If a picking robot's drive runs away, a fixed block behind the arm's hub must stop it at both ends of its swing. We need 240 a year.

Datum: shoulder axis, on the base plate's face; x outward along the block's middle line, z toward the arm.
- Plate: two 10.05 mm holes, 13 deep, at (80, ±19); M8 thread at (72, 0). A 6 mm setting pin passes through at (84.5, 0).
- Two elastic buffers, 20 thick and 12.5 high, whose struck faces lie on radii at ±35°, from 38 to 60 mm out. Each has a tab to 74 mm with an M4 screw at 67.
- Blow: 12.7 kN square to one face, at 49 mm radius.
- Keep clear of the reducer's nose (radius 55, z up to 5), its turning flange (radius 40, z up to 9), the hub (radius 37 here) and the arm at z = 23.

Both buffer faces must lie on radii, so the block becomes a wedge whose flanks stand 20 mm behind those radii. It is 6061, milled from both faces, with the M4 threads cut into the flanks afterwards.

The blow passes the dowels' centre at 80 × cos 35° − 49 = 16.5 mm. One dowel therefore sees at most 12.7 / 2 + 12.7 × 16.5 / 38 = 11.9 kN. Over the 16.5 mm that bear in the block, that is 72 MPa. The dowels are pressed in here and slip into the plate.

Inside 58 mm the underside is cut away to z = 10, which clears nose and flange. The tip ends at 41 mm, 4 mm short of the hub. A ledge at 9.5 mm supports the buffers' tabs and keeps them from turning on their single screws. The block is 22 mm high, 1 mm short of the arm, with the M8 head sunk.

CAD program (build123d, mm):

```python
"""Arm stop. Its origin lies on the shoulder's axis; the wedge reaches over the reducer's nose"""

from math import cos, radians, sin, tan
from build123d import *

LEAD_IN = 0.5
DOWEL_PRESS = 0.02
G18, G14 = 9.73, 13.16  # ISO 228 pipe threads G1/8 and G1/4
PITCH = {3: 0.5, 4: 0.7, 5: 0.8, 6: 1, 8: 1.25, 12: 1.75, 16: 1.5, 20: 1.5, G18: 0.907, G14: 1.337}
TAP_DRILL = {3: 2.5, 4: 3.3, 5: 4.2, 6: 5, 8: 6.8, 12: 10.2, 16: 14.5, 20: 18.5, G18: 8.8, G14: 11.8}
CLEAR = {3: 3.4, 4: 4.5, 5: 5.5, 6: 6.6, 8: 9, 10: 11}
COUNTERBORE = {4: 7.5, 5: 9.5, 6: 11, 8: 14}
DRILL_PAST = 3  # pitches of drilled hole below a blind thread
BUFFER_ANGLE = 35
BUFFER_T = 20
BUFFER_SCREW_AT = 67
BUFFER_THREAD = 8
STOP_TIP, STOP_FROM, STOP_TO, STOP_W, STOP_H, STOP_R = 41, 58, 90, 58, 22, 2  # lengths count from the shoulder
STOP_TONGUE_FROM, STOP_LEDGE = 10, 9.5  # the buffers' tabs lie on the ledge, which keeps them from turning
BUFFER_H = STOP_H - STOP_LEDGE
STOP_SCREW_X, STOP_HEAD_DEPTH = 72, 8.5
STOP_DOWEL_D = 10
STOP_DOWEL_X = 80
STOP_DOWEL_PITCH = 38
ZERO_PIN_D, ZERO_PIN_X = 6, 84.5  # a pin from behind, through plate and stop, holds the arm level while its encoder is zeroed
UP = (Align.CENTER, Align.CENTER, Align.MIN)
DOWN = (Align.CENTER, Align.CENTER, Align.MAX)


def polar(r, angle, centre=(0, 0)):
    return centre[0] + r * cos(radians(angle)), centre[1] + r * sin(radians(angle))


def grid_of(pitch, across, along, centre=(0, 0)):
    return [(centre[0] + pitch[0] * (i - (across - 1) / 2), centre[1] + pitch[1] * (j - (along - 1) / 2))
            for i in range(across) for j in range(along)]


def top(z):
    return Plane.XY.offset(z)


def under(z):
    """A face that looks down; x is as in the piece, y is reversed."""
    return Plane((0, 0, z), x_dir=(1, 0, 0), z_dir=(0, 0, -1))


def seen_from_below(points):
    return [(x, -y) for x, y in points]


STOP_DOWELS = grid_of((0, STOP_DOWEL_PITCH), 1, 2, (STOP_DOWEL_X, 0))
BUFFER_SEATS = [  # on the wedge's flanks: x runs outward along the flank, z stands off it
    Plane((*polar(BUFFER_T, side * (BUFFER_ANGLE - 90)), STOP_LEDGE + BUFFER_H / 2),
          x_dir=(*polar(1, side * BUFFER_ANGLE), 0), z_dir=(*polar(1, side * (BUFFER_ANGLE + 90)), 0)).location for side in (-1, 1)]


def hole(d, depth):
    Cylinder(d / 2, depth, align=DOWN, mode=Mode.SUBTRACT)


def lead_in(d, size=LEAD_IN):
    Cone(d / 2, d / 2 + size, size, align=DOWN, mode=Mode.SUBTRACT)


def seat(d, depth):
    hole(d, depth)
    lead_in(d)


def drill_depth(d, thread):
    return round(thread + DRILL_PAST * PITCH[d])


def tapped(d, thread):
    hole(d, thread)
    hole(TAP_DRILL[d], drill_depth(d, thread))


def rounded(size, radius, plane=Plane.XY, at=((0, 0),)):
    with BuildSketch(plane) as outline:
        with Locations(*at):
            RectangleRounded(*size, radius)
    return outline.sketch


def stop_foot():
    return rounded((STOP_TO - STOP_FROM, STOP_W), STOP_R, at=[((STOP_FROM + STOP_TO) / 2, 0)])


def stop_wedge():
    """Each flank lies a buffer's thickness behind a radius of the shoulder."""
    slope, point_x = tan(radians(BUFFER_ANGLE)), BUFFER_T / sin(radians(BUFFER_ANGLE))
    flank = [(STOP_TIP, (STOP_TIP - point_x) * slope), (point_x + STOP_W / 2 / slope, STOP_W / 2), (STOP_TO, STOP_W / 2)]
    with BuildSketch(top(STOP_LEDGE)) as outline:
        Polygon(*seen_from_below(flank), *flank[::-1], align=None)
        fillet(outline.vertices(), STOP_R)
    return outline.sketch


with BuildPart() as stop:
    extrude(stop_foot(), amount=STOP_LEDGE)
    extrude(stop_wedge(), amount=BUFFER_H)
    Box(2 * STOP_FROM, STOP_W, STOP_TONGUE_FROM, align=UP, mode=Mode.SUBTRACT)
    with Locations(under(0)), Locations(*STOP_DOWELS):
        seat(STOP_DOWEL_D - DOWEL_PRESS, STOP_H)
    with Locations(top(STOP_H)):
        with Locations((STOP_SCREW_X, 0)):
            hole(CLEAR[8], STOP_H)
            hole(COUNTERBORE[8], STOP_HEAD_DEPTH)
        with Locations((ZERO_PIN_X, 0)):
            hole(CLEAR[ZERO_PIN_D], STOP_H)
    with Locations(*BUFFER_SEATS), Locations((BUFFER_SCREW_AT, 0)):
        tapped(4, BUFFER_THREAD)

result = stop.part
```
